Lower half of a palm-sized toy quadcopter's body. Datum: body centre, ground at z = 0, camera toward −y; mm.

- Upper half meets it at z 14.4: 31 square, +x side creased in 1.1.
- Four arms pivot at x, y ±16.5: drum radius 3.9, bore 3.6 (opened to 4.9 up to z 13.05), underside z 12.35, beam 4.2 wide. They swing 118° anticlockwise from the diagonals. A 4 N spring presses each drum's three notches (first along the arm; flanks 45° and 30°) down.
- Screws 1.4 × 8 rise through the pivots into stubs ending at z 15.8.
- Circuit board: underside z 14.4, 1.2 holes at (12.4, 6.6) and (−12.4, −6.6).
- Cell 18 × 26 × 7.
- Camera: 5.2 square, front y −14.3; barrel 4.8, axis z 15.5.
- Switch lever −x, aerial +x (y 3.6), lamps at tail (x ±5.5).
- 10 N at 15.6 from a pivot; 20 N on the floor.
- 100,000 yearly.

This piece carries the pivots, so its shape starts at the four corners. Each has an ear with a 3.4 mm post, 0.1 mm a side inside the arm's bore, and the screw passes up through it. Three teeth on the ear match the drum's notches and hold the arm at both ends of its swing.

The open arm stops on the end of a flanged wall. The folded arm stops on a 1.5 mm rib, 6 mm from the pivot along the side wall. That is 5.6 mm along the arm, so the rib takes 10 × 15.6 / 5.6 = 28 N. A buttress backs it inside, and a peg on top locates the upper half.

A narrow belly holds the cell, and a wider, shallow tray above it carries the board. Four pillars seat the board, two of them with 1.0 mm pins. The camera rests on a rib between two cheeks.

It is moulded in ABS with 1.0 mm walls. Every side opening runs out at the seam or at the belly's edge, so the mould needs no slide.

CAD program (CadQuery, mm):

```python
"""Lower shell."""

from math import cos, hypot, radians, sin, tan
import cadquery as cq

PIVOT_XY = 16.5
FOLD = 118
PIVOT_R = hypot(PIVOT_XY, PIVOT_XY)
ARMS = {"front left": 225, "front right": 315, "rear right": 45, "rear left": 135}
WALL = 1
DRAFT = 1
SLIM_DRAFT = 0.6
PLAY = 0.1  # a side, in the pivots' journals and at locating faces
END_PLAY, DRUM_PLAY = 0.15, 0.2  # below each drum; round it
LEAD_IN = 0.3
BLEND = 0.3  # of the tray's lower edges and of the belly's inside
BODY_HALF = 15.5
SEAM_Z = 14.4
TRAY_Z = 10.7
FLOOR_Z = 11.8  # the tray's floor is a little thicker, for the stops and pillars
BELLY_Z = 4
BELLY_HALF = 10.6
BELLY_CORNER = 1.2
BELLY_EDGE = 0.6
VENT_W, VENT_TOP, VENT_DEEP, VENT_PITCH, VENTS = 1.2, 6.4, 1.6, 4.2, 6
WAIST, WAIST_HALF = 1.1, 8  # the right side is drawn in to a crease
AERIAL_Y, AERIAL_NOTCH_W = 3.6, 0.5
AERIAL_GAP = 0.4  # the wire is pressed into its notch and pinched there by the upper shell, as strain relief
SWITCH_NOTCH_W, SWITCH_NOTCH_Z = 3.8, 12.8
TAIL_LAMP_X, TAIL_NOTCH_W, TAIL_NOTCH_Z = 5.5, 2.4, 13.4
CAP_R = 5
EAR_TOP = 12.2
FLANGE_R = 5.3
FLANGE_Z = 13.2
FLANGE_OFF, FLANGE_TOWARD = 0.6, 300  # it lies off centre, so that it widens toward the arm
CORNER_WALL_FROM = 195  # from this angle round to the side of the open arm
POST_D, POST_Z = 3.4, 15.8  # the post stands on the ear and holds the arm while the body is open; the upper half's stub meets it at POST_Z
BOSS_D, BOSS_TOP = 4.6, 12.9  # foot of the post, round the screw's head
SCREW_HOLE_D = 1.5
HEAD_ROOM_D = 3
STOP_AT, STOP_W, STOP_IN = 6, 1.5, 4  # a rib through the side wall, so far along it, stops the folded arm; with its buttress inside, it bears 10 N on the arm, 15.6 from the pivot
PEG_T, PEG_H = 0.6, 0.8  # on each buttress; the four pegs locate the upper shell
TEETH, TOOTH_TOP_W, LIFT = 3, 0.7, 0.35  # the arm rises by LIFT as it leaves its notches
OPEN_FLANK, FOLDED_FLANK = 45, 30
DRUM_R = 3.9
DRUM_ROOM_R = DRUM_R + DRUM_PLAY
ARM_W = 4.2
ARM_Z = EAR_TOP + END_PLAY
ARM_SEAM_Z = 16.1
SCREW_Z = BOSS_TOP - WALL
BOARD_T = 0.8
BOARD_Z = SEAM_Z
BOARD_TOP = BOARD_Z + BOARD_T
PILLARS = [(12.4, 6.6), (-12.4, -6.6), (12.4, -6.6), (-12.4, 6.6)]  # the first two carry pins
PILLAR_D = 1.8
PIN_D = 1
CAMERA_Z = 15.5
BARREL_D = 4.8
BARREL_Y = -17
HOLDER_W = 5.2
HOLDER_Y = -14.3
RIB_T, RIB_Y, CHEEK_TOP = 0.9, -12.3, 15.8  # the holder is glued on a rib between two cheeks; their ends also locate the cell
CORNERS = {name: cq.Location((0, 0, 0), (0, 0, 1), angle) * cq.Location((PIVOT_R, 0, 0)) for name, angle in ARMS.items()}


def polar(r, angle):
    return (r * cos(radians(angle)), r * sin(radians(angle)))


def at_corners(part):
    """A part of one corner, at all four."""
    return cq.Workplane().newObject([part.val().moved(place) for place in CORNERS.values()])


def block(x0, x1, y0, y1, z0, z1):
    """A box between its limits."""
    return cq.Workplane().box(x1 - x0, y1 - y0, z1 - z0, centered=False).translate((x0, y0, z0))


def turned(outline, start=0):
    """An outline of (radius, z) turned about the upright through the origin, from an angle round to +x."""
    ring = cq.Workplane("XZ").polyline(outline).close().revolve(360 - start, (0, 0, 0), (0, 1, 0))
    return ring.rotate((0, 0, 0), (0, 0, 1), start)


def band(r0, r1, z0, z1):
    """The outline of a plain ring, for turned()."""
    return [(r0, z0), (r1, z0), (r1, z1), (r0, z1)]


def lean(height, angle=DRAFT):
    """How far a drafted wall moves over its height."""
    return height * tan(radians(angle))


def drafted(outline, top, bottom, angle=DRAFT):
    """An outline of (x, y) at the top, drawn down to the bottom and narrowing on the way."""
    rim = cq.Wire.makePolygon([cq.Vector(x, y, top) for x, y in outline], close=True)
    foot = rim.offset2D(-lean(top - bottom, angle), "intersection")[0].translate(cq.Vector(0, 0, bottom - top))
    return cq.Workplane(obj=cq.Solid.makeLoft([rim, foot], True))


def seam_outline(half):
    """A square, drawn in on its right side."""
    return [(half, half), (-half, half), (-half, -half), (half, -half), (half, -WAIST_HALF), (half - WAIST, 0), (half, WAIST_HALF)]


def arm_way(z0, z1):
    """Where the open arm leaves its corner; the wall that this cuts off is the open stop."""
    return block(0, 2 * CAP_R, -ARM_W / 2, CAP_R, z0, z1)


def flange(z):
    """From the seam to z. It stiffens the corner wall, on which the open arm bears."""
    height = SEAM_Z - z
    rim = cq.Solid.makeCone(FLANGE_R - lean(height, 3 * DRAFT), FLANGE_R, height, cq.Vector(*polar(FLANGE_OFF, FLANGE_TOWARD), z))
    return cq.Workplane(obj=rim).intersect(turned(band(0, 2 * FLANGE_R, z, SEAM_Z), CORNER_WALL_FROM))


def barrel_seat():
    """The round seat of the camera's barrel."""
    r = BARREL_D / 2 + PLAY
    return cq.Workplane("XZ", origin=(0, HOLDER_Y, CAMERA_Z)).circle(r).extrude(HOLDER_Y - BARREL_Y)


def hull(inset=0):
    """The tray and the belly under the seam; inset moves all faces inward."""
    half, belly_half = BODY_HALF - inset, BELLY_HALF - inset
    tray = drafted(seam_outline(half), SEAM_Z, TRAY_Z + (FLOOR_Z - TRAY_Z) * inset / WALL)
    tray = tray.faces("<Z").edges().filter(lambda e: abs(e.Center().x) > BELLY_HALF).fillet(BLEND)
    body = (
        drafted([(belly_half, half), (-belly_half, half), (-belly_half, -half), (belly_half, -half)], SEAM_Z, BELLY_Z + inset)
        .edges(">>Z[1]").fillet(max(BELLY_CORNER - inset, 2 * BLEND))
        .faces("<Z").edges().fillet(max(BELLY_EDGE - inset, BLEND))
    )
    return body.union(tray)


def ear(top, start=0):
    """A pivot's ear and what stands on it, up to top."""
    return turned([(0, TRAY_Z), (CAP_R, TRAY_Z), (CAP_R + lean(top - TRAY_Z), top), (0, top)], start)


def lower_corner():
    """The ear under a pivot, and the flanged wall beside the drum."""
    return (
        ear(SEAM_Z, CORNER_WALL_FROM)
        .union(flange(FLANGE_Z))
        .cut(arm_way(EAR_TOP, SEAM_Z))
        .union(ear(EAR_TOP))
    )


def folded_way(gap):
    """Where the folded arm lies, with a gap beside it."""
    way = block(0, 2 * CAP_R, 0, ARM_W / 2 - lean(ARM_SEAM_Z - SEAM_Z, SLIM_DRAFT) + gap, EAR_TOP, SEAM_Z)
    return way.rotate((0, 0, 0), (0, 0, 1), FOLD)


def lower_corner_room():
    """Room for the drum and the folded arm."""
    room = turned([(0, EAR_TOP), (DRUM_ROOM_R, EAR_TOP), (DRUM_ROOM_R + lean(SEAM_Z - EAR_TOP), SEAM_Z), (0, SEAM_Z)])
    return room.union(folded_way(DRUM_PLAY))


def tooth():
    """A detent tooth along +x."""
    crest = ARM_Z + LIFT
    flank = lambda side, angle, z: (side * (TOOTH_TOP_W / 2 + (crest - z) / tan(radians(angle))), z)
    return (
        cq.Workplane("YZ", origin=(BOSS_D / 2 - LEAD_IN, 0, 0))
        .polyline([flank(-1, OPEN_FLANK, EAR_TOP), flank(1, FOLDED_FLANK, EAR_TOP), flank(1, FOLDED_FLANK, crest), flank(-1, OPEN_FLANK, crest)])
        .close()
        .extrude(DRUM_R - PLAY - BOSS_D / 2 + LEAD_IN)
    )


def fold_stop():
    """Rib, buttress and peg across the side wall, which runs away from the pivot at 135 degrees."""
    outer = PIVOT_XY - BODY_HALF
    inner = outer + WALL
    face = STOP_AT * tan(radians(FOLD - 135)) + (ARM_W / 2 - lean(ARM_SEAM_Z - SEAM_Z, SLIM_DRAFT)) / cos(radians(FOLD - 135))
    skew = STOP_W / 2 * tan(radians(FOLD - 135))
    rib = drafted(
        [(STOP_AT - STOP_W / 2, face - skew), (STOP_AT + STOP_W / 2, face + skew), (STOP_AT + STOP_W / 2, inner), (STOP_AT - STOP_W / 2, inner)],
        SEAM_Z, TRAY_Z + WALL / 2, SLIM_DRAFT)
    peg, back, top = inner + PLAY, inner + PLAY + PEG_T, SEAM_Z + PEG_H
    buttress = (
        cq.Workplane("YZ", origin=(STOP_AT, 0, 0))
        .polyline([(inner - WALL / 2, FLOOR_Z), (inner + STOP_IN, FLOOR_Z), (inner + STOP_IN, FLOOR_Z + LEAD_IN), (back, SEAM_Z - PLAY), (back, top),
                   (peg + LEAD_IN, top), (peg, top - LEAD_IN), (peg, SEAM_Z), (inner - WALL / 2, SEAM_Z)])
        .close()
        .extrude(STOP_W / 2, both=True)
    )
    return rib.union(buttress).rotate((0, 0, 0), (0, 0, 1), 135)


def pivot_fittings():
    """The post on its foot, the detent teeth and the stop of the folded arm."""
    r = BOSS_D / 2
    root, tip = (POST_D / 2 - lean(z - SEAM_Z, SLIM_DRAFT) for z in (BOSS_TOP, POST_Z))
    fittings = turned([(0, TRAY_Z), (DRUM_ROOM_R - PLAY, TRAY_Z), (DRUM_ROOM_R - PLAY, EAR_TOP), (r, EAR_TOP), (r, BOSS_TOP - PLAY), (r - PLAY, BOSS_TOP), (root + PLAY, BOSS_TOP), (root, BOSS_TOP + PLAY),
                       (tip, POST_Z - LEAD_IN), (tip - LEAD_IN, POST_Z), (0, POST_Z)])
    for i in range(TEETH):
        fittings = fittings.union(tooth().rotate((0, 0, 0), (0, 0, 1), i * 360 / TEETH))
    return fittings.union(fold_stop())


def screw_room():
    """The head's recess and the clearance hole up the post."""
    r = SCREW_HOLE_D / 2
    return turned([(0, TRAY_Z), (HEAD_ROOM_D / 2, TRAY_Z), (HEAD_ROOM_D / 2, SCREW_Z), (r + lean(POST_Z - SCREW_Z, SLIM_DRAFT), SCREW_Z), (r, POST_Z), (0, POST_Z)])


def camera_cradle():
    """Three ribs up the inside of the nose: the holder lies on the middle one, between the other two."""
    floor, side, wall = BELLY_Z + WALL, (HOLDER_W + PLAY) / 2, WALL / 2 - BODY_HALF
    cheek = (
        cq.Workplane("XZ", origin=(0, RIB_Y, 0))
        .polyline([(side, SEAM_Z), (side + RIB_T, SEAM_Z), (side + RIB_T, CHEEK_TOP), (side + LEAD_IN, CHEEK_TOP), (side, CHEEK_TOP - LEAD_IN)])
        .close()
        .extrude(RIB_Y - HOLDER_Y)
    )
    cradle = cheek.union(cheek.mirror("YZ"))
    for x, top in ((0, CAMERA_Z - HOLDER_W / 2), (-side - RIB_T / 2, SEAM_Z), (side + RIB_T / 2, SEAM_Z)):
        x0, x1 = x - RIB_T / 2, x + RIB_T / 2
        cradle = cradle.union(drafted([(x0, wall), (x1, wall), (x1, RIB_Y), (x0, RIB_Y)], top, floor, -SLIM_DRAFT))
    return cradle


def lower_notches():
    """Openings that run out at the seam: camera, switch lever, aerial and tail lights."""
    inside = BODY_HALF - 2 * WALL
    return [barrel_seat(),
            block(-PIVOT_XY, -inside, -SWITCH_NOTCH_W / 2, SWITCH_NOTCH_W / 2, SWITCH_NOTCH_Z, SEAM_Z),
            block(inside, PIVOT_XY, AERIAL_Y - AERIAL_NOTCH_W / 2, AERIAL_Y + AERIAL_NOTCH_W / 2, SEAM_Z - AERIAL_GAP, SEAM_Z),
            *(block(x - TAIL_NOTCH_W / 2, x + TAIL_NOTCH_W / 2, inside, PIVOT_XY, TAIL_NOTCH_Z, SEAM_Z) for x in (-TAIL_LAMP_X, TAIL_LAMP_X))]


def vents():
    """Slots across the belly's two long lower edges."""
    return (
        cq.Workplane(origin=(0, 0, BELLY_Z))
        .rarray(2 * BELLY_HALF, VENT_PITCH, 2, VENTS)
        .rect(2 * VENT_DEEP, VENT_W)
        .extrude(VENT_TOP - BELLY_Z)
    )


shell = (
    hull()
    .union(at_corners(lower_corner()))
    .cut(hull(WALL))
    .cut(at_corners(lower_corner_room()))
    .union(at_corners(pivot_fittings()))
    .cut(at_corners(screw_room()))
)
pillar = turned([(0, FLOOR_Z), (PILLAR_D / 2 + lean(BOARD_Z - FLOOR_Z), FLOOR_Z), (PILLAR_D / 2, BOARD_Z), (0, BOARD_Z)])
for x, y in PILLARS:  # seats of the board
    shell = shell.union(pillar.translate((x, y, 0)))
pin = turned([(0, BOARD_Z), (PIN_D / 2, BOARD_Z), (PIN_D / 2, BOARD_TOP - LEAD_IN - PLAY), (PIN_D / 2 - 2 * PLAY, BOARD_TOP - PLAY), (0, BOARD_TOP - PLAY)])
for x, y in PILLARS[:2]:
    shell = shell.union(pin.translate((x, y, 0)))
shell = shell.union(camera_cradle())
for notch in lower_notches():
    shell = shell.cut(notch)
shell = shell.cut(vents())

result = shell
```
